- Carries the payload of a 25 mm bore rodless cylinder and joins it to two pistons in the slotted barrel.
- Datum: x from its middle, y across, z from the mounting face.
- Payload: M5 screws on 60 x 30. Its plate must pass over fixed stops that reach z 53.5.
- Barrel: bore axis z 20; slot 4.4 wide; top at z 37 to 38.3.
- Bearing strips: 5.7 x 97, backs at y ±13, z 40.1; each has two pegs, 3 long, at |x| 44 for 2 mm holes.
- Pistons: 15.94 mm shanks on the axis from |x| 14 to 28, with shoulders at 28. A 3 mm spring pin along y at |x| 21, z 18 holds each.
- Belt, 9 wide: at x 0 it fills z 20.6 to 24.1, and climbs back to the slot by |x| 57.
- Band, 16 wide: z 36.8 beyond |x| 48, rising to 47.4 at x 0 over a 6 mm roller. The roller's shaft is 2.5 x 14.
- Belt separators: one on each end of the neck, at |x| 28, with pegs at z 30.5 and 39.7 for 2 mm holes.
- Side scrapers: 1.8 mm beads at y ±17.6, z 41.7, on 0.8 mm stems.
- Covers: the top cover's feet, 0.5 thick, slide in at z 45.5 and reach y ±10.5; each end cover has two M3 screws at y ±15, z 46.5.
- Floating bracket: one M5 screw in each side, at x 0, z 49.
- Loads: 284 N down, 392 N thrust, 1 N m roll, 3.4 kN on either end at z 46.5.
- 3,000 a year.

Payload plate, neck and piston tube share one cross-section, so they are a single extrusion in 6063, cut back where the belt and band need room. No joint weakens the neck.

- **Neck:** 3.4 mm thick, 0.5 mm clear of the slot on each side. Over its 56 mm length, 1 N m of roll gives 1,000 / (56 × 3.4² / 6) = 9 MPa.
- **Tube:** its 16 mm bore takes the piston shanks and lets the belt through. At 23 mm outside it clears the barrel by 1 mm.
- **Ends of tube and neck:** both stop at |x| 28, so that the belt can climb and the band come down beyond them.
- **Length 98:** covers the band's 96 mm arch.
- **Top at z 54:** 0.5 mm above the stops.
- **Band's way:** a channel 18.6 wide, an 18 mm window at each end and 13° ramps between. A pocket in the middle holds the roller.
- **Underside:** two grooves 6 mm wide for the bearing strips.

CAD program (build123d, mm):

```python
"""Table."""

from collections import namedtuple
from math import cos, radians, sin, sqrt, tan
from build123d import *

BORE = 25
AXIS_Z = 20
LEAD_IN = 0.5
BAND_Z = 36.8
BAND_WAVE = (48, 25, 30)  # bends the band to half its yield
TABLE_L, TABLE_TOP_W, TABLE_W, TABLE_Z = 98, 40, 42, 54
TABLE_END = TABLE_L / 2
SKIRT_Z, UNDER_Z, RIM_Z = 41, 38.9, 40.1  # outside the bearings the underside is raised over the scrapers' lips
LOAD_HOLES = (60, 30)  # four M5, 9 deep
BRACKET_Z = 49  # M5 in a recess, for a floating bracket
CHANNEL_W, CHANNEL_Z = 18.6, 45.5
FOOT_GROOVE_Y, FOOT_GROOVE_H = 10.7, 0.75
NECK_W, TUBE_D, TUBE_BORE, YOKE_END = 3.4, 23, 16, 28
WINDOW_W, WINDOW_R, HUMP_Z, HUMP_SLOPE, HUMP_R = 18, 3.5, 41.5, 13, 2  # the band's way, clear of its edges
PEG_D, PEG_L, PEG_Z = 2, 3, (30.5, 39.7)
PIN_X = 21
PIN_DROP = 2
PIN_D = 3
BEARING_Y = 13
BEARING_W = 6
BEARING_Z = 40.1
BEARING_PEG_X = 44  # two pegs hold each strip in its groove and take its drag
WIPER_Y, WIPER_Z, WIPER_BEAD, WIPER_STEM = 17.6, 41.7, 1.8, 0.8  # side scrapers
ROLLER_D = 6
SHAFT_D = 2.5
SHAFT_L = 14
SHAFT_SEAT = (SHAFT_L + SHAFT_D - 0.3, SHAFT_D + 0.06)  # length and width; the band keeps the shaft down in it
ROLLER_POCKET = (8, 10, 2.2)  # length, width, corner
COVER_SCREW_Y, COVER_SCREW_Z = 15, 46.5
PLAY = 0.2
UP = (0, 0, 1)
DOWN = (0, 0, -1)
REAR = (0, 1, 0)
ON_BASE = (Align.CENTER, Align.CENTER, Align.MIN)
SIDES = (1, -1)
DRILL_POINT = 140
Drilling = namedtuple("Drilling", "name at along d depth kind thread mouth cone", defaults=("drill", None, 0, 90))


def tapped(name, at, along, d, pitch, depth):
    return Drilling(name, at, along, round(d - pitch, 1), depth + 2 * pitch, thread=(d, pitch, depth), mouth=d + 0.4)


def drill(holes):
    """Cuts the holes from the part that is being built."""
    for hole in holes:
        radius = hole.d / 2
        with Locations(Plane(hole.at, z_dir=hole.along)):
            Cylinder(radius, hole.depth, align=ON_BASE, mode=Mode.SUBTRACT)
            if hole.kind != "flat":
                with Locations((0, 0, hole.depth)):
                    Cone(radius, 0, radius / tan(radians(DRILL_POINT / 2)), align=ON_BASE, mode=Mode.SUBTRACT)
            if hole.thread:
                Cylinder(hole.thread[0] / 2, hole.thread[2], align=ON_BASE, mode=Mode.SUBTRACT)
            if hole.mouth:
                Cone(hole.mouth / 2, 0, hole.mouth / 2 / tan(radians(hole.cone / 2)), align=ON_BASE, mode=Mode.SUBTRACT)


def outline(corners):
    """A sketch through the corners (u, v) or (u, v, radius)."""
    points = [c[:2] for c in corners]
    clockwise = sum(a[0] * b[1] - b[0] * a[1] for a, b in zip(points, points[1:] + points[:1])) < 0
    with BuildSketch() as sketch:
        Polygon(*(points[::-1] if clockwise else points), align=None)
        for u, v, radius in (c for c in corners if len(c) == 3):
            fillet(sketch.vertices().sort_by_distance((u, v, 0))[0], radius)
    return sketch.sketch


def symmetric(half):
    return outline(half + [(-c[0], *c[1:]) for c in reversed(half)])


def on_bore(y, d=BORE):
    return AXIS_Z + sqrt(d * d / 4 - y * y)


def crest_radius(wave):
    half, slope, foot = wave
    return half / sin(radians(abs(slope))) - foot


def lift(wave, x):
    """How far a strip stands off its seat at x."""
    half, slope, foot = wave
    crest, angle = crest_radius(wave), radians(abs(slope))
    if abs(x) > crest * sin(angle):
        height = foot - sqrt(foot**2 - (half - abs(x)) ** 2)
    else:
        height = (foot + crest) * (1 - cos(angle)) - crest + sqrt(crest**2 - x * x)
    return height if slope > 0 else -height


ROLLER_Z = BAND_Z + lift(BAND_WAVE, 0) - ROLLER_D / 2
ROLLER_FLOOR_Z = ROLLER_Z - ROLLER_D / 2 - 0.5


def table_section(tube_bore=TUBE_BORE):
    inner, outer, wall = BEARING_Y - BEARING_W / 2, BEARING_Y + BEARING_W / 2, CHANNEL_W / 2
    throat = (WIPER_STEM + 0.3) / 2
    slab = symmetric([
        (NECK_W / 2, AXIS_Z), (NECK_W / 2, UNDER_Z, 1.5), (inner, UNDER_Z, 0.4), (inner, BEARING_Z), (outer, BEARING_Z),
        (outer, UNDER_Z, 0.4), (WIPER_Y - throat, UNDER_Z, 0.4), (WIPER_Y - throat, WIPER_Z), (WIPER_Y + throat, WIPER_Z),
        (WIPER_Y + throat, RIM_Z), (TABLE_W / 2 - 0.3, RIM_Z, 0.4), (TABLE_W / 2, SKIRT_Z, 1), (TABLE_TOP_W / 2, TABLE_Z, 0.6),
        (wall, TABLE_Z, 0.4), (wall, CHANNEL_Z + FOOT_GROOVE_H, 0.4), (FOOT_GROOVE_Y, CHANNEL_Z + FOOT_GROOVE_H),
        (FOOT_GROOVE_Y, CHANNEL_Z)])
    with BuildSketch() as section:
        add(slab)
        with Locations((0, AXIS_Z)):
            Circle(TUBE_D / 2)
            Circle(tube_bore / 2, mode=Mode.SUBTRACT)
        fillet(section.vertices().sort_by_distance((0, on_bore(0, TUBE_D), 0))[:2], 1.5)
        with Locations([(side * WIPER_Y, WIPER_Z) for side in SIDES]):
            Circle((WIPER_BEAD + PLAY) / 2, mode=Mode.SUBTRACT)
    return section.sketch


def table_holes():
    holes = []
    for end in SIDES:
        inward, side_face = (-end, 0, 0), (0, end * TABLE_W / 2, BRACKET_Z)
        for side in SIDES:
            holes += [tapped("load screw", (end * LOAD_HOLES[0] / 2, side * LOAD_HOLES[1] / 2, TABLE_Z), DOWN, 5, 0.8, 9),
                      tapped("cover screw", (end * TABLE_END, side * COVER_SCREW_Y, COVER_SCREW_Z), inward, 3, 0.5, 7),
                      Drilling("bearing peg", (end * BEARING_PEG_X, side * BEARING_Y, BEARING_Z), UP, PEG_D, PEG_L + 0.3)]
        holes += [Drilling("separator peg", (end * YOKE_END, 0, z), inward, PEG_D, PEG_L + 0.5) for z in PEG_Z]
        holes += [Drilling("bracket recess", side_face, (0, -end, 0), 8, 2.2, "flat"),
                  tapped("bracket screw", side_face, (0, -end, 0), 5, 0.8, 7.5)._replace(mouth=0),
                  Drilling("spring pin", (end * PIN_X, -TUBE_D / 2, AXIS_Z - PIN_DROP), REAR, PIN_D, TUBE_D)]
    return holes


section = Plane.YZ * table_section()
with BuildPart() as table:
    extrude(section, TABLE_END, both=True)
    for end in SIDES:
        with BuildSketch(Plane.YZ.offset(end * YOKE_END)):  # tube and neck end short of the table
            Rectangle(TUBE_D + 2, UNDER_Z, align=(Align.CENTER, Align.MIN))
        extrude(amount=end * TABLE_END, mode=Mode.SUBTRACT)
        with BuildSketch(Plane.XY.offset(UNDER_Z)):  # window for the band
            with Locations((end * TABLE_END, 0)):
                RectangleRounded(2 * (TABLE_END - YOKE_END), WINDOW_W, WINDOW_R)
        extrude(amount=CHANNEL_Z - UNDER_Z, mode=Mode.SUBTRACT)
        downhill = (end * cos(radians(HUMP_SLOPE)), 0, -sin(radians(HUMP_SLOPE)))
        with BuildSketch(Plane((end * YOKE_END, 0, HUMP_Z), x_dir=(0, end, 0), z_dir=downhill)):  # ramp under the band
            RectangleRounded(WINDOW_W, 4 * HUMP_R, HUMP_R, align=(Align.CENTER, Align.MIN))
        extrude(amount=(CHANNEL_Z + 1 - HUMP_Z) / sin(radians(HUMP_SLOPE)), both=True, mode=Mode.SUBTRACT)
        with Locations(Plane((end * YOKE_END, 0, AXIS_Z), z_dir=(-end, 0, 0))):
            Cone(TUBE_BORE / 2 + LEAD_IN, 0, TUBE_BORE / 2 + LEAD_IN, align=ON_BASE, mode=Mode.SUBTRACT)
    with BuildSketch(Plane.XY.offset(ROLLER_FLOOR_Z)):
        RectangleRounded(*ROLLER_POCKET)
    extrude(amount=ROLLER_D, mode=Mode.SUBTRACT)
    with BuildSketch(Plane.XY.offset(ROLLER_Z - SHAFT_D / 2)):
        SlotOverall(*SHAFT_SEAT, rotation=90)
    extrude(amount=ROLLER_D, mode=Mode.SUBTRACT)
    drill(table_holes())

result = table.part
```
